A toy jet from a metal construction set rolls on one free front wheel, and this part carries that wheel's 3.7 mm axle 20.4 mm below the flat undersides of two steel brackets. The brackets reach from 5 to 19 mm out on each side of the wheel's mid-plane and take M3.5 bolts 12.7 mm out, with 6 mm nuts below; the wheel is 36.6 mm in diameter and 16 mm wide, and with its spacers it fills 36 mm along the axle, which a child pushes in and which turns in this part. A hand can press 50 N onto the wheel, the toy lives indoors, other models should be able to use the part on the set's grid of 4.2 mm holes at 12.7 mm, and 50,000 are needed a year.

The wheel needs support on both sides, so this is one U of 0.8 mm DC01 steel, made in a progressive die, tumbled and powder coated.

It is 38.1 mm wide outside and 36.5 mm inside, which leaves the 36 mm stack 0.5 mm of play. The axle runs dry in 4.2 mm holes. With those holes 20.4 mm from the back's outer face, the tyre clears the inside of the back by 20.4 − 0.8 − 18.3 = 1.3 mm, or about 1 mm once a load takes up the play in the holes.

The bolts sit 12.7 mm out, so the nuts' corners come in to 9.2 mm and pass the wheel, which ends at 8 mm. Each ear carries 25 N. It stands under the outer end of a bracket, so most of the load goes straight up into that bracket, with little prying on the bolt.

The ears end in a full radius, with no corner for a child to catch. A third hole in the back and a second in each ear, one pitch above the axle, stay free for other models.

The part in build123d (millimetres):

```python
"""Fork, drawn upside down: the back's outer face, which meets the brackets' undersides, lies on z = 0, and +z points down in the toy."""

from build123d import *

PITCH = 12.7
STRIP_W = 12.4
SHEET = 0.8
HOLE = 4.2
BEND_R = 0.5
FORK_W, FORK_EAR = 3 * PITCH, 7.7
FORK_HOLES = (FORK_EAR, FORK_EAR + PITCH)


def channel(width, height, start, end):
    """A bent U from x = start to end: its back lies on z = 0 and its sides stand toward +z."""
    with BuildPart() as part:
        with BuildSketch(Plane.YZ.offset(start)):
            with Locations((0, height)):
                RectangleRounded(width, 2 * height, BEND_R + SHEET)
                RectangleRounded(width - 2 * SHEET, 2 * (height - SHEET), BEND_R, mode=Mode.SUBTRACT)
                Rectangle(2 * width, 2 * height, align=(Align.CENTER, Align.MIN), mode=Mode.SUBTRACT)
        extrude(amount=end - start)
    return part.part


width = FORK_W
ear_holes = FORK_HOLES
back_holes = 3
ear_w = STRIP_W

with BuildPart() as part:
    add(channel(width, ear_holes[-1] + ear_w, -ear_w / 2, ear_w / 2))
    with BuildSketch(Plane.XZ):  # round ears with their holes
        SlotCenterToCenter(2 * ear_holes[-1], ear_w, rotation=90)
        with Locations(*[(0, z) for z in ear_holes]):
            Circle(HOLE / 2, mode=Mode.SUBTRACT)
    extrude(amount=width, both=True, mode=Mode.INTERSECT)
    if back_holes:
        with GridLocations(0, PITCH, 1, back_holes):
            Cylinder(HOLE / 2, 4 * SHEET, mode=Mode.SUBTRACT)

result = part.part
```
